- Closes the cell bay under a hand transmitter; children must need a tool to open it, and the screws must stay with it.
- Datum in mm: z = 0 the face it closes against, x = 0 the middle, +y ahead.
- That face is 64.4 wide and runs from y = −35 to 29. Its corners have a radius of 15 at the near end and 7 at the far end.
- Three AA cells, 14.5 × 50.5, lie along x at y = −17, −2 and 13, their axes at z = −0.2. This part keeps them in.
- Walls with the cells' contacts hang down to z = −4.5. Round (0, −2), the walls keep within 60 × 44 and the contacts clipped over them within 61 × 39.
- Screw posts at (0, −30) and (0, 24.2). The screws are 1.7 × 9 with a 3.2 head; the first 5.2 under the head are necked to 1.15.
- In a 1 m fall the cells, 69 g together, strike it with 0.7 J.
- 30,000 a year.

The cells hang 7.45 mm below the closing face, so the cover is a tub, not a lid. It is moulded in ABS with 1.2 mm walls, parted at its rim, and measures 64.4 × 64 mm. That makes it flush with the transmitter's edge all round.

It is 11.8 mm deep under two of the cells, then slopes up past the third to 4 mm at its near edge, where there are none. Two ribs inside end 0.1 mm below the largest cell. They keep the cells in place and spread a fall's blow over the floor.

The screws sit in wells that bring their heads to within 1.2 mm of the closing face, so short screws reach the posts. Each hole is 1.4 mm: smaller than the 1.7 mm thread and larger than the 1.15 mm neck. The thread cuts its way through once, and after that the screw turns freely and can't drop out. Webs tie the wells to the outer wall.

The model, in CadQuery:

```python
"""Cell cover. Its z = 0 is its rim."""

import math
import cadquery as cq

CORE_DRAFT = 0.5  # on ribs, posts and core pins
SMALL_WELL = 3.8
CELL_D = 14.3
CELL_L = 50.3
CELL_Z = -22.2  # the cells' axes; this and PLINTH_Z, the closing face, are heights from the seam of the transmitter's shells
PLINTH_Z = -22
COVER_W, COVER_NEAR, COVER_FAR, COVER_NEAR_R, COVER_FAR_R = 64.4, -35, 29, 15, 7
COVER_WALL, COVER_NEAR_H, COVER_H, COVER_KNEE = 1.2, 4, 11.8, -9
COVER_SCREWS = [(0, -30), (0, 24.2)]
COVER_HOLE = 1.4


def facing_down(z):
    """A workplane that looks down."""
    return cq.Workplane(cq.Plane((0, 0, z), (-1, 0, 0), (0, 0, -1)))


def cover_plan(inset=0.0):
    return (
        cq.Sketch()
        .push([(0, (COVER_NEAR + COVER_FAR) / 2)])
        .rect(COVER_W - 2 * inset, COVER_FAR - COVER_NEAR - 2 * inset)
        .reset()
        .vertices("<Y")
        .fillet(COVER_NEAR_R - inset)
        .reset()
        .vertices(">Y")
        .fillet(COVER_FAR_R - inset)
        .reset()
    )


def below_ramp(offset=0.0):
    """All that lies under the ramp, or under a plane this far above it."""
    ramp = cq.Plane(
        (0, COVER_NEAR, -COVER_NEAR_H),
        (1, 0, 0),
        (0, COVER_H - COVER_NEAR_H, COVER_KNEE - COVER_NEAR),
    )
    return cq.Workplane(ramp).workplane(offset=offset).rect(3 * COVER_W, 3 * COVER_W).extrude(-COVER_W)


def at_screws(solid):
    return cq.Workplane("XY").pushPoints(COVER_SCREWS).eachpoint(solid)


growth = 2 * COVER_H * math.tan(math.radians(CORE_DRAFT))  # of a drafted rib's width over COVER_H

wells = at_screws(
    cq.Solid.makeCone(SMALL_WELL / 2 + 1.5, SMALL_WELL / 2 + 1.3, COVER_H, cq.Vector(0, 0, -COVER_H))
)
# webs from these wells to the wall
webs = (
    cq.Workplane("XY", origin=(0, 0, -COVER_H))
    .pushPoints([(x, y + math.copysign(SMALL_WELL, y)) for x, y in COVER_SCREWS])
    .rect(SMALL_WELL + 1.6 + growth, SMALL_WELL + growth)
    .extrude(COVER_H, taper=CORE_DRAFT)
)
# ribs that keep the cells in
ribs = (
    cq.Workplane("XY", origin=(0, 0, CELL_Z - CELL_D / 2 - 0.2 - PLINTH_Z - COVER_H))
    .rarray(CELL_L / 2, 1, 2, 1)
    .rect(1.2 + growth, COVER_W + growth)
    .extrude(COVER_H, taper=CORE_DRAFT)
)
room = (
    facing_down(0)
    .placeSketch(cover_plan(COVER_WALL))
    .extrude(COVER_H - COVER_WALL, taper=2)
    .cut(below_ramp(COVER_WALL))
    .cut(wells)
    .cut(webs)
    .cut(ribs)
)

holes = at_screws(cq.Solid.makeCylinder(COVER_HOLE / 2, COVER_WALL, cq.Vector(0, 0, -COVER_WALL)))
bores = at_screws(
    cq.Solid.makeCone(SMALL_WELL / 2 + 0.2, SMALL_WELL / 2, COVER_H, cq.Vector(0, 0, -COVER_WALL - COVER_H))
)
cover = (
    facing_down(0)
    .placeSketch(cover_plan())
    .extrude(COVER_H, taper=2)
    .cut(below_ramp())
    .edges()
    .filter(
        lambda e: e.BoundingBox().zmax < -1
        and math.hypot(e.Center().x, e.Center().y - COVER_KNEE) > 1
    )
    .fillet(1.5)
    .cut(room)
    .cut(holes)
    .cut(bores)
)

result = cover
```
